The setter of a pneumatic clamp adjusts how softly each end of the stroke is reached, by throttling trapped air with this screw. There is one at each end of the cylinder, so 4,000 a year.

It sits in an aluminium block, in a stepped hole. Depths from the block's top:

| Depth | Hole |
|---|---|
| 0 to 2 mm | retaining ring with a 5 mm bore, pressed in last |
| 2 to 12 mm | 7 mm bore |
| 12 to 22 mm | M6 thread |
| 22 to 26 mm | 5 mm; air enters from the side at 24 mm |
| below 26 mm | 3 mm outlet with a sharp edge |

- Range: from shut to four turns open, with fine control.
- Up to 6 bar must not leak out at the top, at any setting.
- The setting must not drift with vibration.
- It is turned with a screwdriver through the ring.

Fine control calls for a slender cone. It narrows from 3.4 to 1 mm over 4.8 mm, so each 1 mm turn makes it 0.5 mm thinner at the outlet's edge. One turn opens π/4 × (3² − 2.5²) = 2.2 mm². At four turns the tip reaches the edge, and more turns would add little.

The 6.9 mm head is wider than the ring's bore, so the screw cannot come out. It is 5.5 mm long and has a groove, 4.5 mm at the root and 2 mm wide, for an O-ring. The O-ring stays inside the 7 mm bore from shut to fully open, and its friction holds the setting.

The whole screw is 24 mm long. When shut, its top lies 6 mm down, which leaves exactly four turns to the ring. Fully open, a little over 3 mm of full thread still engages. A 3.4 mm stem lets air pass in the 5 mm hole.

The slot is 1 mm wide and 1.5 mm deep. Brass turns cleanly to a fine point, and nickel plating protects it.

CAD program (build123d, mm):

```python
"""Cushion needle."""

from build123d import *

M6 = (6, 1, 5)
NEEDLE_D = 7
NEEDLE_HEAD_D, NEEDLE_HEAD, NEEDLE_THREAD, NEEDLE_STEM, NEEDLE_LEN = NEEDLE_D - 0.1, 5.5, 14, 19.2, 24  # depths below its top
NEEDLE_STEM_D, NEEDLE_TIP_D, NEEDLE_GROOVE, NEEDLE_SLOT = 3.4, 1, (4.5, 2, 2.5), (1, 1.5)  # groove: root, width, start


def half_section(points):
    """The sketch of a turned piece, from (diameter, z) corners."""
    with BuildSketch(Plane.XZ) as section:
        with BuildLine():
            Polyline([(d / 2, z) for d, z in points], close=True)
        make_face()
    return section.sketch


head, (root, width, start) = NEEDLE_HEAD_D, NEEDLE_GROOVE
with BuildPart() as needle:
    revolve(half_section([(0, 0), (head, 0), (head, -start), (root, -start), (root, -start - width), (head, -start - width), (head, -NEEDLE_HEAD),
                          (root, -NEEDLE_HEAD), (root, -NEEDLE_HEAD - width), (M6[0], -NEEDLE_HEAD - width),
                          (M6[0], 0.7 - NEEDLE_THREAD), (M6[0] - 1.4, -NEEDLE_THREAD), (NEEDLE_STEM_D, -NEEDLE_THREAD),
                          (NEEDLE_STEM_D, -NEEDLE_STEM), (NEEDLE_TIP_D, -NEEDLE_LEN), (0, -NEEDLE_LEN)]), Axis.Z)
    Box(NEEDLE_D, NEEDLE_SLOT[0], 2 * NEEDLE_SLOT[1], mode=Mode.SUBTRACT)

result = needle.part
```
